Background: a floor robot's cleaning roller is a tube that slides on to a driven shaft and comes off by hand for rinsing. This part closes the tube's driven end and passes on the torque.

All positions are along the axis, in mm, from the shaft's shoulder; plus is toward the drive.
- Shaft end: 10 in diameter, two flats 7 apart, from 0 to −14, with a 1 mm chamfer on the diameter at its tip. The shoulder behind it is 12 across.
- Tube: 40 outside, 36 bore. Its end lies at +15, and the part stays in it for good.
- A fixed bearing housing, 28 in diameter, reaches into the tube as far as +2. The part turns round it without touching.
- A fixed side plate stands at +18.
- Torque 0.7 N m, peaks of 1.4, at 540 rpm, in water and detergent.
- Staff push the roller on without seeing the shaft.
- Quantity: 6,000 a year.

The housing reaches 13 mm into the tube, so the plug becomes a cup round it, with the drive socket in a hub at the bottom. The cup clears the housing by about 1.5 mm all round. A 1.2 mm chamfer at its mouth leads it over the housing, but not on to the shaft: with the hub's face at the shoulder, the shaft's end would meet the socket when the cup is only 0.5 mm over the housing. At a square mouth, with less than 0.2 mm of play a side, staff who can't see the shaft would have to hunt for it. So the hub's face stops 3 mm short of the shoulder, and the ribs are lower with it: the cup is 3.5 mm over the housing, and the roller at most 1.7 mm off centre, when the shaft arrives. The hub's face has a round 45° countersink, 14 mm across, which catches the shaft's 8 mm tip up to 3 mm off centre; a turn of the roller then finds the flats. The socket has a floor at −14, 2 mm thick, on which the shaft's end stops the roller. That floor has no drain hole, which would let rinsing water into the tube; the socket empties at its mouth.

I mould it in PA6-GF30, which is stiff and takes the torque without a metal insert. At 1.4 N m the two flats carry a mean pressure of about 10 MPa over the length that the low hub and its countersink leave them, which is still little for this material. The socket is 0.3 mm larger than the shaft under its countersink and 0.14 mm larger at its floor, as draft.

The outside is 35.8 mm across, which leaves 0.1 mm a side for glue in the 36 mm bore. A 40 mm flange, 1.5 mm thick, stops against the tube's end and stays 1.5 mm off the side plate. Four ribs join hub and cup wall, so the torque does not rest on the 2.5 mm floor alone.

The model, in build123d:

```python
"""Drive plug."""

from build123d import *

GLUE = 0.2
CORE_D, CORE_WALL, CORE_GAP, PLUG_L, PLUG_FLANGE = 40, 2, 3, 16, 1.5  # CORE_GAP: from a core's end to its side plate
PLATE_T = 3
PLUG_MOUTH = 1.2
BEARING_W = 7
DOG_D = 10
DOG_FLATS = 7
DOG_L = 14
HUB_Z, HUB_MOUTH = -3, 14  # the hub's face, and the width of the countersink in it that catches the shaft's tip
COLLAR_L = 7


def outline(*corners):
    """A face through corners (u, v) or (u, v, radius)."""
    clockwise = sum(a[0] * b[1] - a[1] * b[0] for a, b in zip(corners, corners[1:] + corners[:1])) < 0
    with BuildSketch() as sketch:
        Polygon(*[c[:2] for c in (corners[::-1] if clockwise else corners)], align=None)
        for u, v, *radius in corners:
            if radius and radius[0]:
                fillet(sketch.vertices().sort_by_distance((u, v, 0))[0], radius[0])
    return sketch.face()


def rounded(u0, u1, v0, v1, r=0):
    return outline((u0, v0, r), (u1, v0, r), (u1, v1, r), (u0, v1, r))


def along_z(face, z0, z1, draft=0):
    """The face, drawn in x and y, extruded from z0 to z1; it narrows on the way by the draft."""
    solid = Solid.extrude_taper(face, (0, 0, abs(z1 - z0)), draft) if draft else Solid.extrude(face, (0, 0, abs(z1 - z0)))
    return Pos(0, 0, z0) * (solid if z1 > z0 else solid.mirror(Plane.XY))


def slab(x0, x1, y0, y1, z0, z1, r=0, draft=0):
    return along_z(rounded(x0, x1, y0, y1, r), z0, z1, draft)


def turned(*corners):
    """A solid of revolution about z, through corners (radius, z) or (radius, z, fillet)."""
    return Solid.revolve(Plane.XZ * outline(*corners), 360, Axis.Z)


def flatted(d, across, flats=1):
    """A circle with one flat toward +u, or with two; across is the size over the flat."""
    with BuildSketch() as sketch:
        Circle(d / 2)
        with Locations((0 if flats == 2 else (across - d) / 2 - 1, 0)):
            Rectangle(across if flats == 2 else across + 2, 2 * d, mode=Mode.INTERSECT)
    return sketch.face()


SHOULDER_Z = PLATE_T - 2 * BEARING_W  # from the side plate's face to the drive side of the shaft's 12 mm collar; the brief's shoulder is its other side, at PLUG_Z
PLUG_Z = SHOULDER_Z - COLLAR_L
PLUG_CUP = -PLUG_Z - CORE_GAP
socket = along_z(flatted(DOG_D + 0.35, DOG_FLATS + 0.35, 2), HUB_Z, -DOG_L, 0.55)  # the shaft's end stops on its floor
countersink = turned((0, HUB_Z + 1), (HUB_MOUTH / 2 + 1, HUB_Z + 1), (0, HUB_Z - HUB_MOUTH / 2))

r, top = CORE_D / 2 - CORE_WALL - GLUE / 2, PLUG_CUP + PLUG_FLANGE
with BuildPart() as body:
    add(turned((0, HUB_Z), (7.5, HUB_Z), (7.8, 2.5 - PLUG_L), (r - 2.6, 2.5 - PLUG_L), (r - 2.2, top - PLUG_MOUTH), (r - 2.2 + PLUG_MOUTH, top), (CORE_D / 2, top),
               (CORE_D / 2, PLUG_CUP), (r, PLUG_CUP), (r - 0.28, 1 - PLUG_L), (r - 0.8, -PLUG_L), (0, -PLUG_L)))
    add([Rot(0, 0, turn) * slab(-r + 1, r - 1, -1, 1, 1 - PLUG_L, HUB_Z - 1, 0, 1) for turn in (45, 135)])
    add([socket, countersink], mode=Mode.SUBTRACT)

result = body.part
```
